- Carries the levelling link of a robot arm at the elbow. The link turns on it; the axle stands still on the lower arm.
- Datum: the arm's outer seat face, outward positive.
- Arm: 30 mm centring bore in a 102 mm recess, with an O-ring (room 35.5 mm in diameter) round the bore.
- The elbow reducer's six M10 screws come through the arm at radius 36 mm, at 0°, ±36°, 180° and 180 ±36°. Heads are 16 x 10 mm.
- Link: a hub of 74 mm diameter from 22 mm outward. Its two taper roller bearings have 25 mm bores; the inner rings, each with a thin sealing ring on its back, end at 22 and 59 mm and may be pressed up to 31 mm diameter.
- A cap with a 1 mm spigot and a 0.5 mm shim closes the outer bearing by an M8 screw.
- Surplus reducer grease must be able to leave through the axle.
- Stop hit: 8 kN at -1 mm and up to 9 kN at 34 mm, across the axis.
- 300 a year.

The six reducer screws pass this place anyway, so they also hold the axle. Its flange is 92 mm across and 10 mm thick, with six 11 mm holes. A 5 mm spigot centres it in the arm, and its face closes the O-ring.

A 31 mm collar, 12 mm long, lifts the link's hub 2 mm over the 10 mm screw heads and seats the first bearing. The 25 mm journal ends at 57.5 mm, which leaves room for the cap's spigot and the shim.

The journal's root, at 22 mm, is the weak section. The two forces bend it with 8 x 23 = 184 and 9 x 12 = 108 N m. Even if both added up, 292 N m on 1,526 mm³ gives 191 MPa. Alloy steel 42CrMo4 takes that with ample margin.

A 6.8 mm hole runs through the axle as grease outlet, and the cap's M8 screw shuts it. Everything but the flange holes is round, so it is turned from bar in two chuckings.

CAD program (build123d, mm):

```python
"""Elbow axle. z runs outward; the arm's outer seat face, the brief's datum, lies at z = 92."""

import math
from functools import cache
from build123d import *

TAP_DRILL = {3: 2.5, 4: 3.3, 5: 4.2, 6: 5, 8: 6.8, 10: 8.5, 12: 10.2, 16: 14}
CLEARANCE = {3: 3.4, 4: 4.5, 5: 5.5, 6: 6.6, 8: 9, 10: 11, 12: 13.5, 16: 17.5}
PLAY = 0.04  # off a spigot
RV20 = dict(output=105, body=124, flange=145, nose=20, thick=20, tail=25, circle=135, case_screw=6, screw=10, screw_r=36, face_ring=94, screw_ring=11, stem=20, case_dowels=())
RV_SCREW_ANGLES = (-36, 0, 36, 144, 180, 216)
ARM_TOP_Z = 92
AXLE_SPIGOT = 30
B32005 = (25, 47, 15)
LINK_HUB_Z = 114
LINK_CUP_GAP, NILOS_T, LINK_SHIM = 6.4, 0.3, (8, 14, 0.5)  # the shim under the cap is chosen for 0.02 to 0.07 of preload
LINK_MIDDLE = LINK_HUB_Z + NILOS_T + B32005[2] + LINK_CUP_GAP / 2
AXLE_FLANGE_D, AXLE_FLANGE_T, AXLE_COLLAR_D = 92, 10, 31


def polar(r, angle):
    return (r * math.cos(math.radians(angle)), r * math.sin(math.radians(angle)))


def output_screws(rv):
    return [polar(rv["screw_r"], a) for a in RV_SCREW_ANGLES]


def near(z, x=0, y=0):
    """A face that looks along +z."""
    return Pos(x, y, z)


def at(face, points):
    return [face * Pos(*p) for p in points]


@cache
def turned(*outline):
    """The solid that an outline of (radius, z) sweeps about z."""
    with BuildPart() as solid:
        with BuildSketch(Plane.XZ):
            with BuildLine():
                Polyline(*outline, close=True)
            make_face()
        revolve(axis=Axis.Z)
    return solid.part


def disc(d, z0, z1, mode=Mode.ADD):
    add(turned((0, z0), (d / 2, z0), (d / 2, z1), (0, z1)), mode=mode)


def bore(places, d, depth, lead=0):
    """Flat-bottomed bores, with a lead-in chamfer if asked."""
    mouth = ((d / 2 + lead, 0), (d / 2, -lead)) if lead else ((d / 2, 0),)
    with Locations(*places):
        add(turned((0, 0), *mouth, (d / 2, -depth), (0, -depth)), mode=Mode.SUBTRACT)


def circles(part, r, z):
    return [e for e in part.edges().filter_by(GeomType.CIRCLE) if abs(e.radius - r) < 1e-3 and abs(e.arc_center.Z - z) < 1e-3]


CAP_Z, CAP_SPIGOT = 2 * LINK_MIDDLE - LINK_HUB_Z, 1
AXLE_END = CAP_Z - CAP_SPIGOT - LINK_SHIM[2]

top = ARM_TOP_Z + AXLE_FLANGE_T
with BuildPart() as axle:
    disc(AXLE_SPIGOT - PLAY, ARM_TOP_Z - 5, ARM_TOP_Z)
    disc(AXLE_FLANGE_D, ARM_TOP_Z, top)
    disc(AXLE_COLLAR_D, top, LINK_HUB_Z)
    disc(B32005[0] - 0.01, LINK_HUB_Z, AXLE_END)
    ends = axle.edges().filter_by(GeomType.CIRCLE).group_by(Axis.Z)
    chamfer(ends[0] + ends[-1] + circles(axle, AXLE_FLANGE_D / 2, top), 0.8)
    bore(at(near(top), output_screws(RV20)), CLEARANCE[10], AXLE_FLANGE_T)
    bore([near(AXLE_END)], TAP_DRILL[8], 70)  # grease outlet, shut by the cap's screw
    bore([near(AXLE_END)], 8, 17)

result = axle.part
```
